Under the robot's belly, air reaches four gas sensors through a thin PTFE film. Stones, sticks and pressure washers must not reach the film, but air must.

Measure from the middle of the intake. The film, 41 mm square, covers four 13 mm vents centred 11 mm to each side and 11 mm fore and aft, and is glued to the metal between them. Below it is a cavity 43 mm square with 10.5 mm corners. A port 7 mm wide runs forward from the cavity, across the ledge, to the slot of the camera drum, and brings air when mud shuts the part's openings. The part lies against a ledge round the cavity, 2.5 mm below the film and 2 mm above the belly's surface. M2.5 threads wait 26 mm to the left and right of the middle. There is metal for a ledge out to 32 mm sideways and 25 mm fore and aft.

Nothing may stand below the belly, which sometimes grounds with the robot's full 7 kg. The depot takes the part off from below to renew the film. It sees mud and water all its life. 100 a year.

Holes under the vents would let a jet straight onto the film where nothing backs it. I put the openings where there is metal above them: four slots, 15 × 2 mm, in a cross between the vents. A slot's edge is 1 mm from the centre line and a vent's edge 4.5 mm, so 3.5 mm of overlap makes the air turn a corner. The film is not wholly out of reach: a jet up a slot still strikes it, but only where it is glued to metal. At its widest slant the jet lands 1 + 2.5 × 2 / 1.9 = 3.6 mm from the centre line, short of the vent. The port is worse. A jet from ahead and below can slant in over the part's front edge, 23.5 mm from the middle, climb 2.5 mm in the next 9 mm and strike the film over an open vent.

So the part as drawn does not keep pressure washers off the film. It needs a mask on the film, of 0.5 mm anodised 5052 sheet with the film's outline and a 13 mm hole under each vent. Two rubber strips, 16 × 2 mm and 2.2 mm high, are glued across the part's inside, 18.5 mm ahead of the middle and 18.5 mm behind it, and press the mask up over the 2 mm that is left. A jet up a slot then meets metal. The port is 4.5 mm long, so a jet through it has spread to 3.5 + 2 × 7 / 4.5 = 6.6 mm from the centre line where it meets the front strip, which reaches 8 mm. Air passes round the strip's ends.

The plate is laser cut from 1.9 mm 5052 sheet, then countersunk and anodised against the wet. In a 2 mm recess it lies 0.1 mm inside the belly, and the screw heads are sunk too.

If the robot grounds on it, 69 N in the middle of a 43 mm span gives about 740 N·mm. On the centre line, which two slots cut, 17 mm of width remains, so the stress is near 72 MPa, under half of yield. The outline, 61 × 47 mm with 8 mm corners, leaves room for a screw at each side. Two screws free it.

The model, in build123d:

```python
"""Vent guard. Its slots lie over the metal between the four vents; z = GUARD_T is its outside"""

import math
from build123d import *

CLEAR = {2: 2.4, 2.5: 2.9, 3: 3.4, 4: 4.5}
SINK = {2: 4.0, 2.5: 5.0, 3: 6.8, 4: 8.6}  # countersinks of 90 deg
GUARD = [(19, -23.5, 8), (30.5, -5, 8), (30.5, 5, 8), (19, 23.5, 8)]
GUARD_T = 1.9
GUARD_SLOT = (15, 2)
GUARD_SLOT_AT = 12.5
GUARD_SCREWS = [(26, 0), (-26, 0)]
DOWN = (Align.CENTER, Align.CENTER, Align.MAX)


def rounded(corners):
    """A face through corners (x, y, radius)."""
    with BuildSketch() as sketch:
        Polygon(*[c[:2] for c in corners], align=None)
        for r in sorted({c[2] for c in corners} - {0}):
            fillet([v for v in sketch.vertices() if any(c[2] == r and math.dist(c[:2], (v.X, v.Y)) < 0.01 for c in corners)], r)
    return sketch.sketch


def both_sides(half):
    return half + [(-x, y, r) for x, y, r in reversed(half)]


def bored(d, depth):
    Cylinder(d / 2, depth, align=DOWN, mode=Mode.SUBTRACT)


def sunk(size, depth):
    """Countersunk clearance holes at the current locations."""
    bored(CLEAR[size], depth)
    Cone(CLEAR[size] / 2, SINK[size] / 2, (SINK[size] - CLEAR[size]) / 2, align=DOWN, mode=Mode.SUBTRACT)


with BuildPart() as guard:
    with BuildSketch():
        add(rounded(both_sides(GUARD)))
        with PolarLocations(GUARD_SLOT_AT, 4):
            SlotOverall(*GUARD_SLOT, mode=Mode.SUBTRACT)
    extrude(amount=GUARD_T)
    with Locations(*[(x, y, GUARD_T) for x, y in GUARD_SCREWS]):
        sunk(2.5, GUARD_T)

result = guard.part
```
